We need the bracket that carries a drone's folding rear arm. One design serves left and right, the left one turned over: 4,000 a year.

Datum: centre of the frame's flat bolting face; x outward, y rearward, z up. The frame offers four M6 threads at y ±28, z ±15, and a 30 mm cable passage at the centre. The cables continue into the arm.

The arm turns on a vertical 7.95 mm pin at x 40.4, y 46.5. Its end is 39.8 mm high, with a 1 mm spacer above and below. Open, it points 40 degrees from x toward y; folded, 95 degrees. Both positions need a firm stop against the arm's 48 mm high shoulders, which lie 13 mm from the pin's axis along the arm.

A latch pulls with 1 kN on a 9.95 mm vertical pin at x 59.7, y 0.1. The rotor lifts up to 320 N, 653 mm along the arm. Expect rain and spray chemicals.

The arm needs support above and below, two stops and a clear way for cables. A fork gives all three. Its plan outline is extruded in 6061-T6 and sawn 56 mm high; then a 42 mm gap is milled and the pin holes are reamed to 8 and 10 mm. The gap leaves 0.2 mm over arm and spacers.

That leaves two 7 mm cheeks, 49 mm apart between centres. Lift gives 320 x 0.653 = 209 N m, or 4.3 kN on each cheek. Over 8 x 7 mm of hole that is 76 MPa.

The cheeks' edges beside the pin are the stops, one square to the open arm and one to the folded arm. They stand 12.95 mm from the pin, which leaves 0.05 mm for coatings. An extruded edge can be several tenths of a millimetre out, and one that stands too far out would jam the arm. So the extrusion carries 1 mm extra along both stops and the curve between them, which is milled off in the same clamping as the pin holes are reamed. The outline runs out round the latch pin with at least 5 mm of metal. A 6 mm web takes the bolts and the 30 mm passage. The shape is symmetrical top to bottom, so it can be turned over.

The part in CadQuery (millimetres):

```python
"""Rear fork."""

import math
import cadquery as cq

FORK_BOLTS = [(y, z) for y in (-28, 28) for z in (-15, 15)]
CABLE_WAY = 30
FOLD = 55
SWEEP = 40
HINGE_OUT, HINGE_ALONG = 50, 35
FORK_H, FORK_GAP, FORK_WEB, FORK_HALF = 56, 42, 6, 36
PIVOT = (0, 15)
ANCHOR = (-15, -33)
PIN_HOLE = 8
ANCHOR_HOLE = 10
SHOULDER = 13
STOP_COATS = 0.05  # paint and anodising on the two faces of a stop

HINGE_IN_FORK = cq.Location((HINGE_OUT, HINGE_ALONG, 0), (0, 0, 1), SWEEP)


def tan(degrees):
    return math.tan(math.radians(degrees))


def cheek_corners():
    """The fork's cheek from above, as (x, y) or (x, y, radius). Its two edges beside the pivot stop the arm's shoulders, open and folded."""
    def on_shoulder(fold, along):
        pivot = HINGE_IN_FORK * cq.Location((*PIVOT, 0), (0, 0, 1), fold)
        point = pivot * cq.Location((SHOULDER - STOP_COATS, along, 0))
        return point.toTuple()[0][:2]

    heel, toe = on_shoulder(0, -42), on_shoulder(FOLD, 20)
    knuckle = (*on_shoulder(0, SHOULDER * tan(FOLD / 2)), SHOULDER + 1)
    return [
        (0, -FORK_HALF),
        (2 * FORK_WEB, -FORK_HALF),
        (68, -9, 10),
        (*heel, 5),
        knuckle,
        (0, toe[1] - toe[0] * tan(SWEEP + FOLD - 90)),
    ]


corners = cheek_corners()

piece = (
    cq.Workplane("XY")
    .polyline([c[:2] for c in corners])
    .close()
    .extrude(FORK_H / 2, both=True)
)
for x, y, radius in [c for c in corners if len(c) > 2]:
    piece = piece.edges(cq.selectors.NearestToPointSelector((x, y, 0))).fillet(radius)

piece = piece.cut(
    cq.Workplane("XY")
    .box(100 - FORK_WEB, 200, FORK_GAP, centered=(False, True, True))
    .translate((FORK_WEB, 0, 0))
)
piece = piece.cut(cq.Workplane("YZ").pushPoints(FORK_BOLTS).circle(6.6 / 2).extrude(FORK_WEB))
piece = piece.cut(cq.Workplane("YZ").circle(CABLE_WAY / 2).extrude(FORK_WEB))

hinge = cq.Plane(HINGE_IN_FORK)
piece = piece.cut(cq.Workplane(hinge).center(*PIVOT).circle(PIN_HOLE / 2).extrude(FORK_H, both=True))
piece = piece.cut(cq.Workplane(hinge).center(*ANCHOR).circle(ANCHOR_HOLE / 2).extrude(FORK_H, both=True))

result = piece
```
